Design the cover over a robot's chest battery. Pupils handle the robot, so it must guard the pack. It also carries the robot's decoration, which must not wear off. Datum: midway between the hip axes; x sideways, z up, y forward.
- The pack spans x ±42.5 and z 28 to 79, with its front at y 38.5 and its edges rounded to 3 mm. A thin board on one end reaches x 47, y 34.3. The pack is 15.5 thick and needs a tenth of that to swell. A 0.5 mm liner will be stuck inside the cover.
- Mounting tabs have their outer faces at x ±52.3, with M2 threads at y 27, z 44.5 and 83.5.
- Side walls beside it are flush at x ±53.5.
- The deck's top is at z 90 and its front edge at y 20.0. A lip 40 wide hangs from its middle, out to y 22.5.

The cover carries no load from the joints. We need 1,000 a year, without a mould.

With no joint load, 1.21 mm aluminium is enough. Laser and brake need no mould, so the shape is built from flats: a front panel, two facets at 35°, two sides and one top flap, with five bends in all.

The front stands at y 42. Its inner face is then at 40.8, and the liner's at 40.3, which leaves the pack 1.8 mm to swell against the 1.6 asked. The sides lie on the tabs and end flush with the walls at x 53.5. Two screws a side pass 2.4 mm holes, which allow for the bends between the sides.

The top flap reaches back to 0.3 mm from the deck. Where the deck's lip hangs, the flap is cut back to y 23 over a width of 42 mm, so the lip has 0.5 mm free in front and 1 mm on each side.

Two flaps with a collar between them would leave a gap 48 mm wide and 18 deep open over the pack, where a compass point can pierce a cell. So the front panel rises to the fold right across, and one flap closes the top. A hem at z 30 would stop 2 mm above the pack's underside at the panel's ends; at z 27 it hangs 1 mm below.

The cover alone still doesn't guard the pack from below or at its ends. The underside is bare, the hem stops 5 to 6.5 mm above it along the sides, and slits up to 1.8 mm wide stay open at the ends of the top fold. The liner's designer is therefore asked for five more pieces of 0.5 mm polycarbonate, to be stuck on the pack. A strip 85 x 15 covers its top. One 85 x 16.5 covers its underside, notched for its lead, and reaches forward to y 40. That leaves a slit of only 0.8 mm below the space in front of the pack, which swells at the middle of its front, well above this strip. The strip's front corners are clipped by 2 mm to clear the facets. A piece 13 x 50 covers each end, cut out round the board, and one 7 x 45 the board itself; these stay 1.6 mm clear of the facets. Pupils mustn't get the robot without these pieces.

The decoration is a heartbeat line, cut through 1.3 mm wide in the same laser pass. It can't rub off, and the liner closes it from behind.

CAD program (FreeCAD, mm):

```python
"""Chest cover, seen from the front: x to the right, y up from the hip axes (the brief's z),
and z forward from the front panel's inner face (the brief's y 40.8)."""

import math
import FreeCAD as App
import Part
from FreeCAD import Vector

COVER = 1.21
RELIEF = 1.5
M2_WIDE = 2.4
NUT_AT = 7.5
SERVO_FACE = 19.5
WALL, WALL_BOTTOM, DECK = 53.5, 34.5, 90
COVER_SCREW_Y, COVER_SCREW_Z = SERVO_FACE + NUT_AT, (44.5, 83.5)
COVER_EDGE_Y = 20.3
CHEST_Y, CHEST_HALF, CHEST_FACET = 42, 41.5, 35
CHEST_POINT, CHEST_HEM, CHEST_FACET_HEM = 16, 27, 33  # the panel's hem hangs below the pack's underside, at 28
NOTCH_HALF, NOTCH_Y = 21, 23  # in the top flap, to clear the deck's lip; y as in the brief
PULSE_Z, PULSE_SLOT = 62.7, 1.3
PULSE = [(-31.5, 0), (-6.5, 0), (-3.5, 10), (2.5, -10.5), (5.5, 0), (31.5, 0)]


def sin(angle):
    return math.sin(math.radians(angle))


def cos(angle):
    return math.cos(math.radians(angle))


def tan(angle):
    return math.tan(math.radians(angle))


def setback(angle, t):
    """From a bend's outside corner to where the flat begins."""
    return 2 * t * tan(abs(angle) / 2)


def flange(face, corner, heading, angle, leaf, t=COVER, hand=1):
    """Bends a leaf down from the sheet that lies on a face, and gives the flange's own face and its solids.

    corner: a point of the bend's outside corner; heading: the way out of the face there. The leaf's y runs
    away from that corner, and its flat begins at the bend's setback. hand = -1 gives the flange's mirror image
    on the other side of the face's y axis."""
    back = setback(angle, t)
    root = face * App.Placement(Vector(hand * corner[0], corner[1], t), App.Rotation(Vector(0, 0, 1), hand * (heading - 90)))
    if hand < 0:
        leaf = leaf.rotated(Vector(0, 0, 0), Vector(0, 1, 0), 180)
    ends = [v.X for v in leaf.Vertexes if abs(v.Y - back) < 1e-4]
    x1, x2 = min(ends), max(ends)
    section = Part.Face(Part.makePolygon([
        Vector(x1, -back, -t), Vector(x2, -back, -t), Vector(x2, -back, 0), Vector(x1, -back, 0), Vector(x1, -back, -t)]))
    bend = section.revolve(Vector(0, -back, -2 * t), Vector(-1, 0, 0), angle)
    bent = root * App.Placement(Vector(0, 0, 0), App.Rotation(Vector(1, 0, 0), -angle)) * App.Placement(Vector(0, 0, -t), App.Rotation())
    flat = leaf.extrude(Vector(0, 0, t))
    return bent, [bend.transformed(root.toMatrix()), flat.transformed(bent.toMatrix())]


def outline(*points):
    """A face with a closed outline through the points."""
    corners = [Vector(x, y, 0) for x, y in points]
    return Part.Face(Part.makePolygon(corners + corners[:1]))


def both_sides(*points):
    """An outline that is symmetric about y, from the points of its right half."""
    return outline(*points, *[(-x, y) for x, y in reversed(points) if x])


def holes(face, d, points):
    for x, y in points:
        face = face.cut(Part.Face(Part.Wire(Part.makeCircle(d / 2, Vector(x, y, 0))))).Faces[0]
    return face


def slot(a, b, width):
    """A round-ended slot between two centres."""
    a, b = Vector(a[0], a[1], 0), Vector(b[0], b[1], 0)
    along = (b - a).normalize() * (width / 2)
    across = Vector(-along.y, along.x, 0)
    return Part.Face(Part.Wire([
        Part.LineSegment(a + across, b + across).toShape(),
        Part.Arc(b + across, b + along, b - across).toShape(),
        Part.LineSegment(b - across, a - across).toShape(),
        Part.Arc(a - across, a - along, a + across).toShape(),
    ]))


def cover_sides(half, depth, facet_bend, hems):
    """A cover's two facets and side walls; hems are the heights of their lower edge."""
    top, slant = DECK - COVER - 0.2, (WALL - half) / cos(facet_bend)
    wall = depth - slant * sin(facet_bend)
    first, second = setback(facet_bend, COVER), setback(90 - facet_bend, COVER)
    facet = outline((hems[0], first), (hems[1], slant - second), (top, slant - second), (top, first))
    side = outline((hems[1], second), (WALL_BOTTOM, wall - COVER_EDGE_Y), (top, wall - COVER_EDGE_Y), (top, second))
    side = holes(side, M2_WIDE, [(z, wall - COVER_SCREW_Y) for z in COVER_SCREW_Z])
    solids = []
    for hand in (1, -1):
        bent, facet_solids = flange(App.Placement(), (-half, 0), 180, facet_bend, facet, COVER, hand)
        _, side_solids = flange(bent, (0, slant), 90, 90 - facet_bend, side, COVER, hand)
        solids += facet_solids + side_solids
    return solids


edge = CHEST_HALF - setback(CHEST_FACET, COVER)
flap_root, flap_end = edge - RELIEF - 1, CHEST_Y - COVER_EDGE_Y
bend_end = setback(90, COVER) + 0.6
flap = both_sides(
    (flap_root, setback(90, COVER)),
    (flap_root, bend_end),
    (CHEST_HALF + bend_end / tan(CHEST_FACET), bend_end),
    (WALL, (WALL - CHEST_HALF) * tan(CHEST_FACET)),
    (WALL, flap_end),
    (NOTCH_HALF, flap_end),
    (NOTCH_HALF, CHEST_Y - NOTCH_Y),
)

shoulder = DECK - setback(90, COVER)
panel = both_sides(
    (0, CHEST_POINT),
    (edge, CHEST_HEM),
    (edge, DECK - COVER - 0.2),
    (flap_root + RELIEF, DECK - COVER - 0.2),
    (flap_root + RELIEF, shoulder),
)
line = [(x, PULSE_Z + z) for x, z in PULSE]
for a, b in zip(line, line[1:]):
    panel = panel.cut(slot(a, b, PULSE_SLOT)).Faces[0]
chest = panel.extrude(Vector(0, 0, COVER))

sides = cover_sides(CHEST_HALF, CHEST_Y, CHEST_FACET, (CHEST_HEM, CHEST_FACET_HEM))
_, flap_solids = flange(App.Placement(), (0, DECK), 90, 90, flap)

result = chest.multiFuse(sides + flap_solids).removeSplitter()
Part.show(result)
```
